A survey drone's wing shell of 1.2 mm ABS is cut open at the back where the aileron sits, and something must close it there so that the wing resists twisting; 120 are needed a year. With x aft from the nose, y out from the centre line and z from the wing's chord plane, the front face is at x 928, the aileron's round nose begins at x 934 from y 735 outward, the skins stand about 21 mm apart, and 3 mm ribs cross at y 331.5, 531.5, 730.5, 1050.5 and 1370.5 between the root rib's face at y 130.5 and the tip at y 1372. Full aileron twists the wing with about 3 N m, at -15 to 60 °C.

A closed tube of thin sheet is stiff in torsion, and the same sheet with a slit along it is not. So this wall has no windows, only slots for the ribs, which are glued in. It runs from root to tip and is glued to both skins.

The cell it closes has an area of about 80 cm². With 3 N m the shear in a 1.2 mm wall is 3,000 / (2 × 8,000 × 1.2) = 0.16 MPa, so 1.5 mm ABS sheet is ample. ABS also grows with the skins, which spares the glue.

Its back face is at x 929.5, which leaves 4.7 mm to the aileron's nose. Slots from below reach 1 mm above the chord plane, near half height, and interlock with the ribs. The outline is flat and laser-cut.

CAD program (FreeCAD, mm):

```python
"""Rear spar. It closes the shell ahead of the aileron.

Drawn flat, as for the right wing: X runs out from the centre line, Y up from the chord plane, and Z aft from the front face at x 928."""

import FreeCAD as App
import Part
from FreeCAD import Vector

BOND = 0.15  # glue line; a web leaves a third of it at each skin
PLY = 6
RIB_PLY = 3
TAB_PLAY = 0.2
ROOT_Y = 124
TIP_Y = 1372
WING_TE = 1014
WING_SKIN = 1.2
WING_EDGE = 1.0  # half thickness at the trailing edge
TOP_SLOPE, BOTTOM_SLOPE = 0.145, 0.11  # flat flanks ahead of the trailing edge, the same from root to tip
PANEL_Y = ROOT_Y + 0.5
REAR_SPAR_X = 928
REAR_SPAR_T = 1.5
REAR_SPAR_LAP = 1  # height of the halving joints with the ribs
RIB_Y = [PANEL_Y, 330, 530, 729, 1049, TIP_Y - RIB_PLY]  # inboard faces


def between_skins(x, thickness):
    """Bottom and top of a web, less the glue line."""
    inset = WING_SKIN + BOND / 3
    run = WING_TE - (x + thickness)  # the aft face is the lower one
    return inset - WING_EDGE - BOTTOM_SLOPE * run, WING_EDGE + TOP_SLOPE * run - inset


def slots(places, length, width, thickness):
    """Slots for the ribs, with play."""
    length, width = length + TAB_PLAY, width + TAB_PLAY
    return [Part.makeBox(length, width, thickness, Vector(x - length / 2, y - width / 2, 0)) for x, y in places]


def wing_web(x, thickness, lap):
    """Notched over the ribs, and bonded to both skins along the whole span"""
    ribs = [PANEL_Y + PLY, *(y + RIB_PLY / 2 for y in RIB_Y[1:])]
    low, high = between_skins(x, thickness)
    web = Part.makeBox(TIP_Y - ribs[0], high - low, thickness, Vector(ribs[0], low, 0))
    return web.cut(slots([(y, lap - 20) for y in ribs[1:]], RIB_PLY, 40, thickness))


result = wing_web(REAR_SPAR_X, REAR_SPAR_T, REAR_SPAR_LAP)
Part.show(result)
```
